Water drips from a sink onto the control box on the front of a kitchen machine. The box is 204 mm wide and its top meets the machine's wall 345 mm above the floor. Its hinged cover stands 119 mm out from the wall, reaches up to 342, and swings open sideways; its panel with buttons slopes back toward the top. The machine's lid begins at 366 and must stay free to open. Design the shelter for the box, 1,500 a year. People lean on it, with perhaps 100 N on its front edge, and it is washed with detergent.

Drips fall straight down, so the shelter only has to reach past the cover. It stands 135 mm out, 16 beyond the cover's front, and is 208 wide: flush with the 204 mm box on the hinge side and 4 past it on the other.

It is one sheet of 2.5 mm 304, laser cut and folded once. The 12 mm flange points down and is welded to the wall, which puts the roof's underside 12.5 mm above the cover's top, so the cover swings freely beneath. The top face is at 357, still 9 mm under the lid.

The gauge follows from the leaning hand. With 100 N at the edge, a 2.5 mm sheet bends 1.6 mm at about 62 MPa; 1.5 mm sheet would bend over 7 mm. The front corners are rounded 5 mm and the edges dressed, since they are at hand height for anyone reaching under the sink.

CAD program (CadQuery, mm):

```python
"""Canopy. The origin is the middle of the flange's lower edge at the wall: 345 mm above the floor, and 2 mm from the box's middle, away from the hinges."""

import cadquery as cq

HEAVY = 2.5
CANOPY_W, CANOPY_OUT, CANOPY_H, CANOPY_R = 208, 135, 12, 5

# Section of the folded sheet, with an inside radius of one thickness at the corner
result = (
    cq.Workplane("YZ")
    .moveTo(0, 0)
    .lineTo(0, CANOPY_H - 2 * HEAVY)
    .tangentArcPoint((-2 * HEAVY, 2 * HEAVY))
    .lineTo(-CANOPY_OUT, CANOPY_H)
    .lineTo(-CANOPY_OUT, CANOPY_H - HEAVY)
    .lineTo(-2 * HEAVY, CANOPY_H - HEAVY)
    .tangentArcPoint((HEAVY, -HEAVY))
    .lineTo(-HEAVY, 0)
    .close()
    .extrude(CANOPY_W / 2, both=True)
    .edges("|Z and <Y")
    .fillet(CANOPY_R)
)
```
